The control buttons of a rental vehicle sit in a recess in its side, so that racks and door frames can't strike them. This part is the side wall of that recess.

- The vehicle's skin is 1.5 mm steel with an opening 172 mm long and 78 mm high, with fully round ends.
- A flat steel plate closes the recess at the back and carries the buttons. Its front face lies 30 mm behind the skin's outer face.
- The tallest button stands 27 mm from that plate.
- Hands reach in, so there are no sharp edges or steps at the opening.
- A hard slap on the stop button, say 300 N, passes through this part into the skin.
- It is painted in one piece with the skin.
- We build 200 a year.

A pressed cup would make wall and back together, but 200 a year doesn't pay for a drawing tool. So the wall is a plain strip of 1.5 mm DC01, laser-cut, rolled at both ends and closed by a seam weld. Being the same sheet as the skin, it welds and paints like it.

- **Inside:** 172 × 78 mm, the same as the opening, so fingers meet no step.
- **Depth:** the strip is 28.5 mm wide. With the skin's 1.5 mm that makes the 30 mm recess, and the tallest button stays 3 mm below the surface.
- **Seam:** it lies in the middle of the lower straight side. There the edges meet flat, away from the rolled ends.
- **Strength:** the slap runs along the strip's width into a closed ring about 440 mm long, so the stress is below 1 MPa.

The model, in build123d:

```python
"""Recess wall. A strip rolled to the recess's outline, with its seam at the bottom.

y points up. z = 0 is the back plate's front face, and z points out to the skin, whose outer face lies at z = 30.
"""

from build123d import *

SHELL_T = 1.5
RECESS_SIZE = (172, 78)
RECESS_DEPTH = 30

with BuildPart() as strip:
    with BuildSketch():
        SlotOverall(RECESS_SIZE[0] + 2 * SHELL_T, RECESS_SIZE[1] + 2 * SHELL_T)
        SlotOverall(*RECESS_SIZE, mode=Mode.SUBTRACT)
        Rectangle(0.2, RECESS_SIZE[1], align=(Align.CENTER, Align.MAX), mode=Mode.SUBTRACT)
    extrude(amount=RECESS_DEPTH - SHELL_T)

result = strip.part
```
